A goods door on a 1:80 model van needs its outer frame, with the hardware that a sliding door shows: rollers, grip and latch. The door doesn't move. Seen from outside, with the guard's end on the right, measure from the door's middle and from the top of the lower rail. The upper rail's underside is 20.8 mm up. The frame lies on a boarded panel 16 mm wide that reaches from 0.4 to 20.8 mm up and should stay largely in view. A label holder of 3.3 x 2.3 mm is glued to the boards 2.7 mm right and 4.5 mm up. A diagonal bar of 0.4 mm wire enters the frame 7.45 mm right, 5.0 mm up, and 1.8 mm right, 0.8 mm up. The lower rail reaches 9.4 mm right and well past the door on the left. We need 150 a year for indoor models.

All the hardware lies in one plane with the frame, so it is cut in one with it from 0.5 mm card. Loose rollers about 1 mm across would cost more in handling than in card. The laser engraves first and cuts afterwards.

The frame is 16 x 20.8 mm and fills the height between the rails. Stiles and middle upright are 1.1 mm wide and leave two openings of 6.35 x 18 mm, and the right-hand one takes the label holder. At the bottom corners 1.2 mm rollers project to 9.3 mm from the middle and rest on the lower rail. The grip and a latch with a hanging hasp stand out on the right, the latch by 1.5 mm.

Grooves 0.125 mm deep mark the corner plates, the rollers' edges and the upright's ends, and dimples make the bolts. The wire holes are 0.6 mm. The upper one leaves only 0.25 mm of card between itself and the opening, so the bar is glued in after the frame is on its panel.

The part in FreeCAD (millimetres):

```python
"""Goods door frame, engraved face up. x = 0 is the door's middle and y = 14.4 the top of the lower rail.

It is drawn with the guard's end on the left; the last step mirrors it to bring that end to the right.
"""

import FreeCAD as App
import Part
from FreeCAD import Vector

SKIN = 0.5
GROOVE_W, BOLT_D = 0.3, 0.4  # the laser's engraved line comes out twice as wide as its 0.15 kerf
GROOVE_DEPTH = SKIN / 4
WIRE_HOLE = 0.6
DOOR_W, DOOR_Z, DOOR_TOP, STILE, UPRIGHT_INSET = 16, 14.4, 35.2, 1.1, 0.4
PANEL_Z = 16
PANEL_TOP = 34
PLATE_X, PLATE_Z, PLATE_TOP = 4, 15.5, 18.3
PLATE_BOLTS = ((4.6, 14.9), (6, 14.9), (7.4, 14.9), (7.4, 16.3), (7.4, 17.7))
ROLLER_X, ROLLER_D = 8.7, 1.2
ROLLER_Z = DOOR_Z + ROLLER_D / 2
GRIP_W, GRIP_Z, LATCH_Z = 0.5, (16.6, 20.7), 24.9
HASP_R, HASP_DROP = 0.5, 2.2
LATCH = ((0, 0.3), (-1.5, 0.3), (-1.5, -0.2), (-HASP_R, -0.3), (-2 * HASP_R, -HASP_DROP), (0, -HASP_DROP))
BAR_ENDS = ((STILE / 2 - DOOR_W / 2, 19.4), (-1.8, (DOOR_Z + PANEL_Z) / 2))


def span(x0, x1, y0, y1):
    """A rectangular plate between its limits."""
    return Part.makeBox(abs(x1 - x0), abs(y1 - y0), SKIN, Vector(min(x0, x1), min(y0, y1), 0))


def groove(x, y, length, width):
    """A straight piece of engraving, centred on x, y."""
    corner = Vector(x - length / 2, y - width / 2, SKIN - GROOVE_DEPTH)
    return Part.makeBox(length, width, GROOVE_DEPTH, corner)


def run(*points):
    """An engraved line through the points, along x and y, with square corners."""
    pieces = [
        groove((x0 + x1) / 2, (y0 + y1) / 2, abs(x1 - x0) or GROOVE_W, abs(y1 - y0) or GROOVE_W)
        for (x0, y0), (x1, y1) in zip(points, points[1:])
    ]
    return pieces + [groove(x, y, GROOVE_W, GROOVE_W) for x, y in points[1:-1]]


def bolts(places):
    """Engraved dimples."""
    return [Part.makeCylinder(BOLT_D / 2, GROOVE_DEPTH, Vector(x, y, SKIN - GROOVE_DEPTH)) for x, y in places]


def door_frame_lines():
    """Ends of the middle upright, corner plates with their bolts, rollers with their hubs and the edge of the grip."""
    edge, panel = DOOR_W / 2, DOOR_W / 2 - STILE
    lines = run((-edge, GRIP_Z[0]), (-edge, GRIP_Z[1]))
    for root, tip in ((PANEL_Z, DOOR_Z + UPRIGHT_INSET), (PANEL_TOP, DOOR_TOP - UPRIGHT_INSET)):
        lines += run((-STILE / 2, root), (-STILE / 2, tip), (STILE / 2, tip), (STILE / 2, root))
    for s in (-1, 1):
        lines += run((s * edge, DOOR_Z), (s * edge, DOOR_Z + ROLLER_D))
        lines += run((s * PLATE_X, DOOR_Z), (s * PLATE_X, PLATE_Z), (s * panel, PLATE_Z), (s * panel, PANEL_Z))
        lines += run((s * panel, PLATE_TOP), (s * edge, PLATE_TOP))
        lines += bolts([(s * x, z) for x, z in (*PLATE_BOLTS, (ROLLER_X, ROLLER_Z))])
    return lines


def make_roller(s):
    """The part of a roller that stands out from the door's edge, on side s."""
    bottom, top = DOOR_Z, DOOR_Z + ROLLER_D
    rim = Part.Arc(
        Vector(s * ROLLER_X, bottom, 0),
        Vector(s * (ROLLER_X + ROLLER_D / 2), ROLLER_Z, 0),
        Vector(s * ROLLER_X, top, 0),
    )
    sides = Part.makePolygon([
        Vector(s * ROLLER_X, top, 0),
        Vector(s * DOOR_W / 2, top, 0),
        Vector(s * DOOR_W / 2, bottom, 0),
        Vector(s * ROLLER_X, bottom, 0),
    ])
    return Part.Face(Part.Wire([rim.toShape()] + sides.Edges)).extrude(Vector(0, 0, SKIN))


def make_door_frame():
    # hook and hanging hasp
    outline = [Vector(x - DOOR_W / 2, y + LATCH_Z, 0) for x, y in LATCH]
    latch = Part.Face(Part.makePolygon(outline + outline[:1])).extrude(Vector(0, 0, SKIN))
    latch = latch.fuse(Part.makeCylinder(HASP_R, SKIN, Vector(-DOOR_W / 2 - HASP_R, LATCH_Z - HASP_DROP, 0)))

    frame = span(-DOOR_W / 2, DOOR_W / 2, DOOR_Z, DOOR_TOP)
    frame = frame.fuse(span(-DOOR_W / 2 - GRIP_W, -DOOR_W / 2, *GRIP_Z))
    frame = frame.fuse(latch)
    for s in (-1, 1):
        frame = frame.cut(span(s * STILE / 2, s * (DOOR_W / 2 - STILE), PANEL_Z, PANEL_TOP))
        frame = frame.fuse(make_roller(s))
    frame = frame.removeSplitter()
    for x, y in BAR_ENDS:
        frame = frame.cut(Part.makeCylinder(WIRE_HOLE / 2, SKIN, Vector(x, y, 0)))
    for line in door_frame_lines():
        frame = frame.cut(line)
    return frame.removeSplitter()


door_frame = make_door_frame()

result = door_frame.mirror(Vector(0, 0, 0), Vector(1, 0, 0))
Part.show(result)
```
